Under a spraying drone's tank, one plate must carry the pump, flow meter, hose tee and height radar, so that they come off together. Positions are in mm from the tank's middle, x to the side and y to the rear. The tank has M4 inserts at (±40, -34) and (±40, 56), and can differ by 1% in size. Its floor is flat from the sump, which hangs down ahead of y = -46.2, to a rear edge at y = 88, which slants forward on each side from (±6.6, 88) to (±61, 50); there it curves up with a radius of 8 mm. The pump, 390 g, has feet at (±31, 6) and (±31, 50); the meter's holes are at (-96, 56) and (-68, 56), and the tee's at (-71, 117), all for M3. The radar, 42 x 56 mm, is glued below at (68, 62). Cables need tying points near (123, 108) and (10, 89). There is no room for screw heads between plate and tank. Landings reach 3 g and the pump vibrates. We build 2,000 a year.

Everything hangs from one side and the other lies flat on the tank, so the M3 fixings are self-clinching studs pressed into 3 mm holes, flush above. There are seven: four for the pump, two for the meter and one for the tee.

The load is small, about 0.52 kg, or 15 N at 3 g. The 2.66 mm sheet gives the studs a firm hold and keeps the plate stiff where it reaches beyond the tank's screws. I use 5052 aluminium, laser cut, deburred and anodised against the spray.

The outline follows the units, with one arm to the rear on the -x side for meter and tee and another on the +x side for the cables, which are tied through 7 x 3.2 mm slots. The four tank screws have slots that point at the tank's middle, to follow its shrinkage. A slot of 100 x 36 mm over the pump saves 24 g.

The tank sets two more sizes. The front edge, at y = -44, clears the sump by 2.2 mm, and by 1.7 mm if the tank is 1% small. At y = -46 it would clear the sump by only 0.2 mm, and a tank 1% small brings the sump back by 0.5 mm, which uses up the play in the screw slots too, so the plate could bind there and not lie flat. The tie slot at (10, 89) is widened rearward to 7 x 5.6 mm and ends at y = 93, which leaves 3 mm to the edge. At 3.2 mm, like the others, it would end at y = 90.6, where the tank is 1.1 mm above the plate at the slot's middle, but only 0.7 mm if the tank is 1% large, too little for a tie 1 mm thick. At y = 93 a tank that large still leaves 2.0 mm at the middle and 1.1 mm at the slot's inner end. This slot has a straight rear side, so that the tie lies flat against it.

CAD program (build123d, mm):

```python
"""Pump plate."""

import math
from build123d import *

SIDES = (1, -1)
M4_CLEAR = 4.5
TANK_SCATTER = 0.01  # of any moulded size; holes and slots allow for it
PUMP_SHEET = 2.66
PUMP_PLATE = [(-48, -44), (48, -44), (92, 30), (92, 84), (132, 96), (132, 120), (104, 120), (80, 96), (-40, 96), (-62, 140), (-102, 140), (-102, 20)]
PUMP_PLATE_SCREWS = [(x, y) for x in (40, -40) for y in (-34, 56)]
PUMP_FEET = [(x, y) for x in (31, -31) for y in (6, 50)]
METER_AT = (-82, 56)
METER_SCREW_X = 14
TEE_AT = (METER_AT[0], 128)
LOOM_TIE, EDGE_TIE = (123, 108), (10, 89)


def tank_slots(places):
    """Screw slots that point at the tank's middle, the way it shrinks."""
    slots = []
    for x, y in places:
        with BuildSketch() as slot:
            with Locations((x, y)):
                SlotCenterToCenter(2 * TANK_SCATTER * math.hypot(x, y), M4_CLEAR, rotation=math.degrees(math.atan2(y, x)))
        slots.append(slot.sketch)
    return slots


def meter_screws():
    return [(METER_AT[0] + side * METER_SCREW_X, METER_AT[1]) for side in SIDES]


def tee_screw():
    return (TEE_AT[0] + 11, TEE_AT[1] - 11)


slots = tank_slots(PUMP_PLATE_SCREWS)
with BuildPart() as plate:
    with BuildSketch() as flat:
        Polygon(*PUMP_PLATE, align=None)
        fillet(flat.vertices(), 6)
        add(slots, mode=Mode.SUBTRACT)
        with Locations(LOOM_TIE), GridLocations(0, 10, 1, 2):
            SlotOverall(7, 3.2, mode=Mode.SUBTRACT)
        with Locations((EDGE_TIE[0], EDGE_TIE[1] + 1.2)):
            RectangleRounded(7, 5.6, 1.6, mode=Mode.SUBTRACT)  # reaches back to where a tie fits under the tank
        with Locations(*PUMP_FEET, *meter_screws(), tee_screw()):
            Circle(1.5, mode=Mode.SUBTRACT)  # self-clinching studs M3
        with Locations((0, 26)):
            SlotOverall(100, 36, rotation=90, mode=Mode.SUBTRACT)
    extrude(amount=PUMP_SHEET)

result = plate.part
```
